Background: the middle joints of a prosthetic hand's fingers are smooth plastic links, and a bottle slips on them. Each link needs a grip surface on its palm side.

Datum: the link's first pin; x toward its second pin at 8 mm, z away from the palm.

- Link's outside: x −3.3 to 11.3, 13 mm wide, palm face at z −3.7. Its lower corners are rounded at 2.5 mm and its flank edges at 2.1 mm.
- The neighbouring shells close in from both ends, as far as a line that falls 61° from each pin's level. The pad must not be pinched there.
- The pins' ends at z 0 stay uncovered.
- The four fingers together press with 9 N.
- It is touched by wet and greasy hands, and replaced when worn.
- Quantity: 80 a year.

The pad needs friction and has to follow a doubly rounded surface, so it is cast in rubber to the link's own shape and glued on. At 80 a year a printed mould is enough.

It is an even 0.8 mm thick: the link's outside grown by that much, less the link itself. It covers the palm face and wraps up both flanks, which gives the glue a larger area and keeps the edges out of the grip.

Its ends are cut along lines that fall 63° from each pin, 2° clear of the closing shells. On the flanks it climbs to z −1.8 at the ends and to z −0.6 in the middle. This curve rises between the two pins and leaves them free.

The part in CadQuery (millimetres):

```python
"""Link pad. The rubber sole of a finger's middle link."""

import math
import cadquery as cq

PITCH, RADIUS, WIDTH, SHUT = 8, 3.3, 13, 35  # the middle joint
LOZENGE_UNDER, LOZENGE_CORNER, LOZENGE_EDGE = 3.7, 2.5, 2.1  # from the pins; radius at the palm side
THROAT = 26
LINK_PAD, LINK_PAD_RISE = 0.8, (-1.8, -0.2)  # a finger link's pad: its thickness, and the height of its upper edge's corners at the ends and the middle, before they are rounded


def lozenge(more=0.0):
    """The smooth outside of a middle joint's link, from the palm side up to the pins, grown by so much."""
    return (
        cq.Workplane("XY")
        .box(PITCH + 2 * (RADIUS + more), WIDTH + 2 * more, LOZENGE_UNDER + more, centered=(True, True, False))
        .translate((PITCH / 2, 0, -LOZENGE_UNDER - more))
        .faces("<Z").edges("|Y").fillet(LOZENGE_CORNER + more)
        .faces("<Z").edges("|X").fillet(LOZENGE_EDGE + more)
    )


ends, middle = LINK_PAD_RISE
slope = math.tan(math.radians(THROAT + SHUT + 2))
rear = ((-6 / slope, -6), (ends / slope, ends))
side = (
    cq.Workplane("XZ", origin=(0, 50, 0))
    .polyline([*rear, (PITCH / 2, middle), *((PITCH - x, z) for x, z in reversed(rear))])
    .close()
    .extrude(100)
    .edges("|Y and (not <Z) and (not >Z)").fillet(1)
    .edges(">Z").fillet(8)
)

result = lozenge(LINK_PAD).intersect(side).cut(lozenge())
```
